Eight arc magnets, 45 mm long, are glued round this part, which carries their field and passes their torque to a steel shaft. Their inner radius is 16.28 mm, they are 2.2 mm thick at the edges, and 1.7 mm stays free between neighbours at the foot. The shaft's seat measures 21.041 to 21.054 mm. Two of these parts stand end to end in each motor and share a peak of 11.5 N m at up to 2500 rpm; a band wound outside holds the magnets against flying off. The magnets must end up evenly spaced without a gluing jig. Make 40,000 a year.

The field turns with the rotor, so it hardly changes in this part and solid steel will do. That allows pressing and sintering, which forms the magnet stops for nothing; milling them from bar would take eight cuts on each of 40,000 pieces.

The core is 32.5 mm across and 45 long. Eight ribs, 1.5 wide and standing 0.7 out, fit the 1.7 mm gaps and space the magnets, yet stay well below their edges. The wall is 5.75 mm. Half a pole is 6.4 mm wide at the outside, so the ring carries little more than the magnets' own field density, and the shaft helps.

The bore is finished to 21 H7 after sintering, at least 0.020 mm tight on the shaft. That presses with about 37 MPa, and at a friction of 0.1 holds some 110 N m. A 0.5 mm chamfer at each end starts it on the seat.

The part in FreeCAD (millimetres):

```python
"""Rotor core."""

import FreeCAD as App
import Part
from FreeCAD import Vector

SHEET_T = 0.5
SHEETS = 180
STACK_L = SHEETS * SHEET_T
POLES = 8
CORE_D = 32.5
CORE_BORE = 21
CORE_L = STACK_L / 2
CORE_RIB = (1.5, 0.7)

rib = Part.makeBox(
    2 * CORE_RIB[1], CORE_RIB[0], CORE_L,
    Vector(CORE_D / 2 - CORE_RIB[1], -CORE_RIB[0] / 2, 0),
)
rib = rib.makeFillet(0.3, [e for e in rib.Edges if e.BoundBox.ZLength > CORE_L / 2])
ribs = [
    rib.rotated(Vector(0, 0, 0), Vector(0, 0, 1), (i + 0.5) * 360 / POLES)
    for i in range(POLES)
]

core = Part.makeCylinder(CORE_D / 2, CORE_L).multiFuse(ribs).removeSplitter()
core = core.cut(Part.makeCylinder(CORE_BORE / 2, CORE_L + 2, Vector(0, 0, -1)))
core = core.Solids[0]

bore_edges = [
    e for e in core.Edges
    if isinstance(e.Curve, Part.Circle) and abs(e.Curve.Radius - CORE_BORE / 2) < 1e-6
]
core = core.makeChamfer(0.5, bore_edges)

result = core
Part.show(result)
```
